A 14 kg plug-in battery, 264 mm wide and 117 deep, is lowered by hand into a pallet truck and must come to rest with its underside 49.6 mm above a steel ledge. This part carries it, and also holds the socket on to which it plugs. Count five times the battery's weight for a careless drop.

From the steering axis, the ledge has M6 threads at x ±112, y −55 and 15. The socket sits at x 45, y −20. Its body is 27.6 x 43.6 mm and hangs 22 mm below the battery's underside; two M4 screws hold it, 31 mm either side of its middle along y. Thick leads leave its front and back ends, 15 mm below the battery. Indoors, dry, 300 a year.

Leads have to pass under the battery, so the shelf is a bridge: one strip of 3 mm S235, laser-cut and bent four times to a hat, open at front and back. Its top is 188 mm wide and 100 deep. The feet turn outward to x ±126, where a key reaches their four M6 screws from above before the battery goes in.

Under the socket's body 27.6 mm remain free.

The socket drops into a 28 x 44 mm window. Its M4 screws go into self-clinching nuts, because no hand gets underneath once the shelf is screwed down.

Five times the battery's weight is 687 N, spread over the 188 mm span. The weakest section is at the socket, 45 mm off the middle, where window and nut holes leave 45 mm of the strip's width. There 12,400 N mm of bending gives 179 MPa, against the 235 that S235 bears.

The part in CadQuery (millimetres):

```python
"""Battery shelf. The origin is on the floor under the steering axis; the ledge's top lies at z 295.41."""

import cadquery as cq

T3 = 3.04
T10 = 9.53
T16 = 15.88
CLEAR = {3: 3.4, 4: 4.5, 5: 5.5, 6: 6.6, 8: 9, 10: 11}
CLINCH = {4: 5.4, 5: 6.4, 6: 8.7}  # holes for self-clinching nuts
DECK_Z = 270
DECK_TOP = DECK_Z + T16
LEDGE_TOP = DECK_TOP + T10
SHELF_Z = 345
SHELF_SCREWS = [(x, y) for x in (-112, 112) for y in (-55, 15)]
SOCKET_AT = (45, -20)

# Half the section of the bent sheet, with inside radius T3, mirrored about x = 0
shelf = (
    cq.Workplane("XZ", origin=(0, 30, 0))
    .moveTo(0, SHELF_Z)
    .lineTo(94 - 2 * T3, SHELF_Z)
    .tangentArcPoint((2 * T3, -2 * T3))
    .lineTo(94, LEDGE_TOP + 2 * T3)
    .tangentArcPoint((T3, -T3))
    .lineTo(126, LEDGE_TOP + T3)
    .lineTo(126, LEDGE_TOP)
    .lineTo(94 + T3, LEDGE_TOP)
    .tangentArcPoint((-2 * T3, 2 * T3))
    .lineTo(94 - T3, SHELF_Z - 2 * T3)
    .tangentArcPoint((-T3, T3))
    .lineTo(0, SHELF_Z - T3)
    .mirrorY()
    .extrude(100)
)

# Screw holes in the feet
shelf = (
    shelf.copyWorkplane(cq.Workplane("XY", origin=(0, 0, LEDGE_TOP + T3)))
    .pushPoints(SHELF_SCREWS)
    .hole(CLEAR[6], T3)
)

# Socket opening and its clinch nut holes
socket = (
    cq.Workplane("XY", origin=(*SOCKET_AT, SHELF_Z - T3))
    .box(28, 44, T3, centered=(True, True, False))
    .edges("|Z")
    .fillet(3)
)
shelf = (
    shelf.cut(socket)
    .copyWorkplane(cq.Workplane("XY", origin=(*SOCKET_AT, SHELF_Z)))
    .pushPoints([(0, -31), (0, 31)])
    .hole(CLINCH[4], T3)
)

result = shelf
```
